Two shoulder pads of a work harness are held together across the chest by a side-release buckle. We need the strap on the adjustable side.

One end is sewn to the left pad's binding, 118 mm left of the wearer's middle. The strap crosses the chest to the buckle's plug, whose outer bar is 30 mm right of the middle. That bar is 2.8 mm wide, beside a slot of 21 x 3.2 mm. Further in, toward the prongs, follow a second bar and a second slot of the same sizes. The wearer must be able to let the strap out by 50 mm over winter clothing, by hand, and it must then stay put.

It only keeps the pads from sliding outward; the load of the equipment goes to the hips. Sweat, dust, frost and washing are normal. 1,000 a year.

The buckle's 21 mm slot sets the width: 20 mm webbing fills it without folding. The strap only steadies the pads, so 1 mm thickness is enough, and it bends easily round the narrow bar.

The run from the seam to the plug's end is 147 mm. The tail isn't sewn to the buckle, because that end is the adjustment. But a single turn round the outer bar can't hold a free tail: the strap runs out under a pull and doesn't stay put. So the strap passes under both bars, goes up through the plug's inner slot, over the bar between the slots and down through the outer slot, and comes back out between the outer bar and itself. Its own pull then presses the tail against the outer bar. To let the strap out, the wearer tips the plug's outer end away from the chest, which frees the tail. The grip is still to be tested.

The way through the plug takes 34 mm of strap, about 21 mm more than a single turn. Beyond it is a free tail of 85 mm. Letting out the 50 mm asked for still leaves 35 mm to hold on to.

In all, the blank is 266 mm long. It is a plain rectangle cut by laser, which melts the edges of the synthetic webbing, so the loose end doesn't fray and needs no hem that would jam in the slot.

The model, in build123d:

```python
"""Chest strap. x runs along it from the sewn end, 118 mm left of the wearer's middle, toward the wearer's right; z points away from the chest."""

from collections import namedtuple
from math import ceil, copysign, cos, radians, sin, tan
from build123d import *

def rect(x0, x1, y0, y1, r=0):
    return [(x0, y0, r), (x1, y0, r), (x1, y1, r), (x0, y1, r)]


def outline(corners):
    """The face inside corners (x, y[, radius])."""
    points, turns = [Vector(c[0], c[1]) for c in corners], []
    for k, (point, corner) in enumerate(zip(points, corners)):
        a, b = (points[k - 1] - point).normalized(), (points[(k + 1) % len(points)] - point).normalized()
        r, half = corner[2] if len(corner) > 2 else 0, radians(a.get_angle(b)) / 2
        turns.append([point + a * (r / tan(half)), point + (a + b).normalized() * (r / sin(half) - r), point + b * (r / tan(half))] if r else [point])
    edges = []
    for this, after in zip(turns, turns[1:] + turns[:1]):
        edges += [Edge.make_three_point_arc(*this)] if len(this) > 1 else []
        edges += [Edge.make_line(this[-1], after[0])] if (after[0] - this[-1]).length > 1e-6 else []
    return Face(Wire(edges))


def bends_of(path):
    """A sheet's path is runs (mm) and bends (angle, radius[, skew]); a positive angle folds toward +z.
    Gives each bend's start on the flat, angle, radius and skew, and where the flat lies before and after it."""
    s, lies = 0, Location()
    for step in path:
        if not isinstance(step, tuple):
            s += step
            continue
        angle, radius, skew = (*step, 0)[:3]
        line, centre, wide = Pos(s, 0) * Rot(0, 0, skew), Pos(0, 0, copysign(radius, angle)), radius * radians(abs(angle))
        then = lies * line * centre * Rot(0, -angle, 0) * centre.inverse() * Pos(-wide, 0) * line.inverse()
        yield s, angle, radius, skew, lies, then
        s, lies = s + wide / cos(radians(skew)), then


def length_of(path):
    return sum(step[1] * radians(abs(step[0])) / cos(radians((*step, 0)[2])) if isinstance(step, tuple) else step for step in path)


def curled(face, angle, radius, low, high):
    """A face that starts at x = 0, wrapped over one bend: the part of a tube that a wedge of its outline cuts out."""
    way, half, box = copysign(1, angle), radians(abs(angle)) / 2, face.bounding_box()
    inner, outer = sorted((radius - way * low, radius - way * high))

    def seen(edge, depth):
        points = [Vector(depth * tan(p.X / radius - half), p.Y, -way * depth) for p in edge.positions([k / 8 for k in range(9)])]
        run = edge @ 1 - edge @ 0
        square = edge.geom_type == GeomType.LINE and min(abs(run.X), abs(run.Y)) < 1e-6
        return Edge.make_line(points[0], points[-1]) if square else Edge.make_spline(points, parameters=list(range(9)))

    def wall(a, b):
        return Face(Wire.make_polygon([a @ 0, a @ 1, b @ 1, b @ 0])) if a.geom_type == GeomType.LINE else Face.make_surface_from_curves(a, b)

    wires = [face.outer_wire(), *face.inner_wires()]
    ends = [[[seen(edge, depth) for edge in wire.edges()] for wire in wires] for depth in (0.8 * inner * cos(half), outer + 1)]
    walls = [wall(a, b) for near, far in zip(*ends) for a, b in zip(near, far)]
    wedge = Solid(Shell(walls + [Face(Wire(end[0]), [Wire(hole) for hole in end[1:]]) for end in ends]))
    tube = Solid.revolve(outline(rect(inner, outer, box.min.Y - 1, box.max.Y + 1)), 180, Axis((0, 0, 0), (0, way, 0)))
    return [Pos(0, 0, way * radius) * Rot(0, -angle / 2, 0) * solid for solid in tube.intersect(wedge).solids()]


def bent(path, face, low, high):
    """The face as a sheet that lies between the heights low and high over its path."""
    rest, parts, lies, steps = [face], [], Location(), []
    for step in path:
        count = ceil(abs(step[0]) / 80) if isinstance(step, tuple) else 0
        steps += [(step[0] / count, *step[1:])] * count if count else [step]

    def up_to(line):
        across = Plane(line * Rot(0, 90, 0))
        faces = [part for face in rest for side in face.split(across, Keep.BOTH) if side for part in (side if isinstance(side, list) else [side])]
        rest[:] = [face for face in faces if across.to_local_coords(face.center()).Z > 0]
        return [face for face in faces if across.to_local_coords(face.center()).Z <= 0]

    def flat(faces):
        return [lies * Solid.extrude(Pos(0, 0, low) * face, (0, 0, high - low)) for face in faces]

    for s, angle, radius, skew, before, after in bends_of(steps):
        line = Pos(s, 0) * Rot(0, 0, skew)
        parts += flat(up_to(line))
        for part in up_to(line * Pos(radius * radians(abs(angle)), 0)):
            parts += [before * line * solid for solid in curled(line.inverse() * part, angle, radius, low, high)]
        lies = after
    parts += flat(rest)
    return (parts[0].fuse(*parts[1:], glue=True, tol=1e-5) if parts[1:] else parts[0]).solid()


Sheet = namedtuple("Sheet", "path face low high")


def through(points):
    """The path along corners (x, z[, radius]), from the first to the last."""
    ways = [Vector(b[0] - a[0], b[1] - a[1]) for a, b in zip(points, points[1:])]
    path, used = [], 0
    for before, after, corner in zip(ways, ways[1:], points[1:]):
        turn = copysign(before.get_angle(after), before.cross(after).Z)
        lead = corner[2] * tan(radians(abs(turn)) / 2)
        path += [before.length - used - lead, (turn, corner[2])]
        used = lead
    return path + [ways[-1].length - used]


def webbing(path, wide, thick):
    return Sheet(path, outline(rect(0, length_of(path), -wide / 2, wide / 2)), -thick / 2, thick / 2)


def flat(corners, thick, *holes):
    return Sheet([], outline(corners).cut(*map(outline, holes)).face() if holes else outline(corners), 0, thick)


THIN_WEB = 1
CLASP_STRAP = 20
CLASP_PLUG = 15
CLASP_SLOT, CLASP_BAR = 3.2, 2.8

CHEST_BUCKLE_X, CHEST_STRAP_END, CHEST_TAIL = -44, 118, 85
PLUG_END = CHEST_STRAP_END - CHEST_BUCKLE_X - CLASP_PLUG
OUTER_SLOT = PLUG_END + CLASP_BAR + CLASP_SLOT / 2  # the slots' middles
INNER_SLOT = OUTER_SLOT + CLASP_BAR + CLASP_SLOT
# Under both bars, up through the inner slot, down through the outer one, and back between the outer bar and the strap, which grips the tail
CHEST_STRAP = webbing(through([(0, 0), (PLUG_END - 1, 0, 10), (INNER_SLOT, -2.1, 1.5), (INNER_SLOT, 6.9, 1.5), (OUTER_SLOT, 6.9, 1.5),
                               (OUTER_SLOT, 0.1, 1.5), (PLUG_END - 0.9, 1.1, 10), (PLUG_END - CHEST_TAIL, 1.1)]), CLASP_STRAP, THIN_WEB)
sheet = CHEST_STRAP

with BuildPart() as piece:
    add(bent(*sheet))

result = piece.part
```
